Two of these hang a 0.75 kg control panel on a pump, one at the left and one at the right. Origin: where the side face of the pump's own bracket meets the plane of the panel's back, at mid-height. X runs outward, Y up, Z toward the pump.

Requirements:
- Pump: one 10-32 UNF screw per side, driven outward along X at Z 30.5, Y +50 or Y -50 depending on the pump. Nobody can hold a loose nut there. The panel tilts 0 to 65 degrees on these two screws, and their friction holds it.
- Panel: 6-32 screws at X 28.25, Y ±32.25, entering from the pump's side. Its back reaches X 51 and Y ±65, with edges rounded R12.7.
- Everything at X below 0 belongs to the pump and a cable plug.
- Loads on one side, from a knock at the panel's edge: 75 N toward the pump, 25 N away from it.
- 4,000 pieces a year, indoors, wiped clean.

The panel's screws and the pump's screws stand at right angles, so an angle does the job: 1.5 mm 5052 sheet, laser cut and bent once at a 1.5 mm inside radius. The 40 mm foot points outward, because the space inward is taken.

The ear rises 38.5 mm and the bracket is 116 mm long. Both put 8 mm of metal beyond the pivot centres. Holes of 7.14 mm at Y ±50 take clinched stainless flush nuts. A thread cut in the sheet itself would have under two turns of soft aluminium.

Everything is symmetric about mid-height, so the same piece turned half round fits the other side, and the panel can hang from either pair.

A push toward the pump bears on the foot just outside the bend, within about 2 mm of the ear's line, so it hardly bends the foot. The 25 N pull bends the foot over 27.5 mm. If half its length carries that, the stress at the screw hole is about 34 MPa, far below yield.

The model, in build123d:

```python
"""Bracket."""

from build123d import *

SHEET = 1.5
SCREW_PITCH, SCREW_HOLE = (162.5, 64.5), 4.3
EAR_SPAN, EAR, EAR_R = 106, 38.5, 6.5
FOOT, FOOT_R, BRACKET_H, BEND_R = 40, 8, 116, 1.5
FOOT_HOLE_X = (SCREW_PITCH[0] - EAR_SPAN) / 2
PIVOT_PITCH, PIVOT_OUT, FLUSH_NUT_D = 100, 30.5, 7.14  # 10-32 UNF flush nuts take the pump's pivot screws, either way up

with BuildPart() as bracket:
    with BuildSketch(Plane.XZ) as angle:
        Polygon((0, 0), (FOOT, 0), (FOOT, SHEET), (SHEET, SHEET), (SHEET, EAR), (0, EAR), align=None)
        fillet(angle.vertices().sort_by_distance((SHEET, SHEET, 0))[0], BEND_R)
        fillet(angle.vertices().sort_by_distance((0, 0, 0))[0], BEND_R + SHEET)
    extrude(amount=BRACKET_H / 2, both=True)
    fillet(bracket.edges().filter_by(Axis.Z).group_by(Axis.X)[-1], FOOT_R)
    fillet(bracket.edges().filter_by(Axis.X).group_by(Axis.Z)[-1], EAR_R)
    with Locations((FOOT_HOLE_X, 0)), GridLocations(0, SCREW_PITCH[1], 1, 2):
        Hole(SCREW_HOLE / 2)
    with Locations(Plane.YZ), Locations((0, PIVOT_OUT)), GridLocations(PIVOT_PITCH, 0, 2, 1):
        Hole(FLUSH_NUT_D / 2)

result = bracket.part
```
